Design the last gear in a small robot's wheel drive, 400,000 a year. It turns the wheel axle at about 83 rpm with 0.1 N m, and 0.4 N m at the current limit. It meshes with a nylon pinion of 12 teeth, module 0.8, profile shift +0.3, at 16 mm centres, and the ratio is 28:12. The axle has a knurled collar of 5 mm diameter and 5.55 mm length. Bushes of 7 mm diameter stand on either side, with 6.1 mm between their faces, and the gear must also keep the axle from sliding endwise between them. The pinion's teeth cover a band from 0.6 to 5.9 mm from the inner bush. Below that band turns the wheel moulded in one with the pinion; its tip radius of 10.6 mm leaves 5.4 mm of radius round the axle. The case is greased and allows a tip radius of 12.5 mm.

At 0.4 N m the tooth force is 0.4 / 0.0112 = 36 N. Taken whole at the tip of one tooth, it acts 1.66 mm above a root 1.21 mm thick and 4.5 mm wide: 6 x 36 x 1.66 / (4.5 x 1.21²) = 54 MPa. Acetal yields at about 65 MPa, and sharp root corners would raise the stress past that and start cracks. So each root corner has a radius of 0.3 mm, which the pinion's tips clear by more than 0.15 mm. The root is then 1.26 mm thick where it bends most, 1.47 mm below the force: 6 x 36 x 1.47 / (4.5 x 1.26²) = 44 MPa. The radius still raises this by about 35%, to 60 MPa, which acetal stands as a short peak. Acetal also runs well against the nylon pinion. The teeth are moulded in, 28 of them with a shift of -0.3 to suit the pinion and the 16 mm centres.

The hub does the second job. It is 9 mm across and 5.75 mm long, so it stands past the teeth on both sides and runs against the bushes with 0.35 mm of total play. The teeth themselves never touch the case. The bore is 4.92 mm, pressed onto the 5 mm knurl.

A ring groove 2 mm deep between hub and rim leaves a 2.5 mm web. That avoids a thick section, which would sink and pull the teeth out of round.

The part in CadQuery (millimetres):

```python
"""Axle gear. z = 0 is the end of the teeth toward the inner bush, 1.1 from that bush's face; z points to the outer bush."""

import math
import cadquery as cq

AXLE_GEAR = (0.8, 28, -0.3)
BACKLASH = 0.05
FACE = 3
AXLE_FACE = 4.5
AXLE_SEAT_D = 5
ROOT_CORNER = 0.3  # radius in the corners at the teeth's roots; the pinion's tips clear it


def polar(r, degrees):
    return r * math.cos(math.radians(degrees)), r * math.sin(math.radians(degrees))


def teeth(gear):
    """The outline of an involute gear of 20 degrees, with a tooth on +x."""
    m, n, shift = gear
    pitch, pressure = m * n / 2, math.radians(20)
    base, tip, root = pitch * math.cos(pressure), pitch + m * (1 + shift), pitch - m * (1.25 - shift)

    def involute(a):
        return math.tan(a) - a

    def half(r):
        thickness = m * (math.pi / 2 + 2 * shift * math.tan(pressure)) - BACKLASH
        return math.degrees(thickness / (2 * pitch) + involute(pressure) - involute(math.acos(min(base / r, 1))))

    def at(r, s, k):
        return polar(r, 360 * k / n + s * half(r))

    low = max(base, root)
    middle = (low + tip) / 2
    outline = cq.Workplane("XY")
    for k in range(n):
        start = at(root, -1, k)
        outline = outline.lineTo(*start) if k else outline.moveTo(*start)
        if low > root:
            outline = outline.lineTo(*at(low, -1, k))
        outline = (
            outline.threePointArc(at(middle, -1, k), at(tip, -1, k))
            .lineTo(*at(tip, 1, k))
            .threePointArc(at(middle, 1, k), at(low, 1, k))
        )
        if low > root:
            outline = outline.lineTo(*at(root, 1, k))
    return outline.close()


within = AXLE_GEAR[0] * (AXLE_GEAR[1] / 2 - 1)  # of the upright edges, only the root corners lie inside this radius
gear = (
    teeth(AXLE_GEAR)
    .extrude(AXLE_FACE)
    .edges("|Z")
    .filter(lambda edge: math.hypot(edge.Center().x, edge.Center().y) < within)
    .fillet(ROOT_CORNER)
)

groove = (
    cq.Workplane("XZ")
    .polyline([(4.6, 0), (4.8, 2), (8, 2), (8.2, 0)])
    .close()
    .revolve(360, (0, 0), (0, 1))
)
hub = cq.Workplane("XY", origin=(0, 0, -0.95)).circle((AXLE_SEAT_D + 4) / 2).extrude(FACE + 1.8 + 0.95)

result = (
    gear.cut(groove)
    .union(hub)
    .faces(">Z")
    .workplane(origin=(0, 0, 0))
    .hole(AXLE_SEAT_D - 0.08)
)
```
